- Job: joins the column of a lifting operating table to the supports at its sides, and carries lift drive and power supply.
- Datum: column axis on the floor, x toward the patient's feet.
- Column: stainless steel 304 tube, 120 mm square, standing 45 mm above the floor.
- Side supports bear at y ±240, with M8 screws at x -328, -304, 160 and 184, 35 mm above the floor.
- Lift drive: four M6 screws from below on a 50 mm circle at the datum.
- Supply: centred at x -230, four M4 threads on 76 x 160 mm.
- Sheet hoods close against y ±190, x -340 and x 196. Their M4 screws sit at x -250, -150, -70 and 110, 35 mm up. An M5 earth screw goes at (-150, 150).
- Load: 3.7 kN down the column, with 1.6 kN m lengthwise.
- Keep 20 mm clear of the floor. Indoor, wet cleaning. 40 a year.

Everything bolts to the edges or stands on top, so one flat plate does the job. It is laser-cut from S235, which welds to the stainless column with 309L filler, then drilled and tapped. Bare S235 would rust under wet cleaning, so the plate is painted after welding, with its threads and the earth screw's seat masked.

The thickness is 20 mm. The M8 threads enter the edges at mid-thickness and keep 6 mm of steel above and below.

Between the hoods the plate is 380 mm wide. Only at its four corners do 48 mm long wings reach out to the supports at ±240, with 10 mm radii where they join.

Under this load the worst section is at the column's head-side face. The head-end supports push up with 3,680 × 172/488 + 1,600,000/488 = 4.6 kN, 256 mm away. That is 1.2 kN m on 380 × 20²/6 = 25,300 mm³, or about 46 MPa on average, a fifth of yield. The stress peaks beside the column, which is only 120 mm wide. If that width carried it all, 120 × 20²/6 = 8,000 mm³ would see about 146 MPa, two thirds of the 225 MPa yield at this thickness.

The M8 holes are 15 mm deep, the M4 edge holes 10 mm. The lift and supply screws pass through from below. M6 cap heads, 6 mm high, would leave only 19 mm to the floor, 1 mm too little, so the lift drive is held by M6 x 30 button-head screws: their heads are 3.3 mm high and leave 21.7 mm. Button heads take less tightening than cap heads, but that is enough here, because the table's weight presses the drive onto the plate.

CAD program (build123d, mm):

```python
"""Base plate. The origin is on the column axis at the plate's underside, 25 mm above the floor."""

import math
from build123d import *

UP = (0, 0, 1)
DOWN = (0, 0, -1)
SIDES = (-1, 1)
CUT = Mode.SUBTRACT
CLEAR = {2: 2.2, 2.5: 2.7, 3: 3.4, 4: 4.5, 5: 5.5, 6: 6.6, 8: 9, 10: 11, 12: 13.5}  # clearance holes
BASE_X = (-340, 196)
BASE_HALF = 190
BASE_T = 20
WING_LENGTH, WING_HALF = 48, 240
COVER_SCREW_X = (-250, -150, -70, 110)
AXLE_OUT = 44
EAR_SCREW_X = (56, 80)
SUPPLY, SUPPLY_X = (100, 190, 45), -230
EARTH_AT = (-150, 150)
LIFT_BOLTS = 50


def facing(normal, points):
    """Places whose z points along normal: a hole or a screw goes in against it."""
    return [Plane(point, z_dir=normal).location for point in points]


def bolt_circle(bolts, z=0, first=0):
    count, across = bolts[:2]
    turns = [math.radians(first + 360 * k / count) for k in range(count)]
    return [(across / 2 * math.cos(a), across / 2 * math.sin(a), z) for a in turns]


def corners(x, y, z=0):
    return [(i * x, j * y, z) for i in SIDES for j in SIDES]


def outline(points, plane=Plane.XY):
    """A closed sketch through (x, y) or (x, y, corner radius)."""
    with BuildSketch(plane) as sketch:
        with BuildLine():
            Polyline(*[p[:2] for p in points], close=True)
        make_face()
        for x, y, radius in (p for p in points if len(p) > 2):
            fillet(sketch.vertices().sort_by_distance((x, y, 0))[0], radius)
    return sketch.sketch


def prism(sketch, way, length, mode=Mode.ADD):
    extrude(sketch, amount=length, dir=way, mode=mode)


def holes(d, depth, places, mode=CUT):
    with Locations(*places):
        Cylinder(d / 2, depth, align=(Align.CENTER, Align.CENTER, Align.MAX), mode=mode)


def case_holes(size):
    return corners(size[0] / 2 - 12, size[1] / 2 - 15)


AXLE_X = (BASE_X[0] - AXLE_OUT, BASE_X[1] + AXLE_OUT)
EAR_HOLES = [(axle + way * x, side) for axle, way in zip(AXLE_X, (1, -1)) for x in EAR_SCREW_X for side in SIDES]

start, end = BASE_X
side = [(start, WING_HALF, 2), (start + WING_LENGTH, WING_HALF, 2), (start + WING_LENGTH, BASE_HALF, 10),
        (end - WING_LENGTH, BASE_HALF, 10), (end - WING_LENGTH, WING_HALF, 2), (end, WING_HALF, 2)]
with BuildPart() as part:
    prism(outline(side + [(x, -y, r) for x, y, r in reversed(side)]), UP, BASE_T)
    holes(CLEAR[6], BASE_T, facing(DOWN, bolt_circle((4, LIFT_BOLTS))))  # for button heads: cap heads come too near the floor
    holes(CLEAR[4], BASE_T, facing(DOWN, [(SUPPLY_X + x, y) for x, y, _ in case_holes(SUPPLY)]))
    holes(5, 12, facing(UP, [(*EARTH_AT, BASE_T)]))
    for x, side in EAR_HOLES:
        holes(8, 15, facing((0, side, 0), [(x, side * WING_HALF, BASE_T / 2)]))
    for side in SIDES:
        holes(4, 10, facing((0, side, 0), [(x, side * BASE_HALF, BASE_T / 2) for x in COVER_SCREW_X]))

result = part.part
```
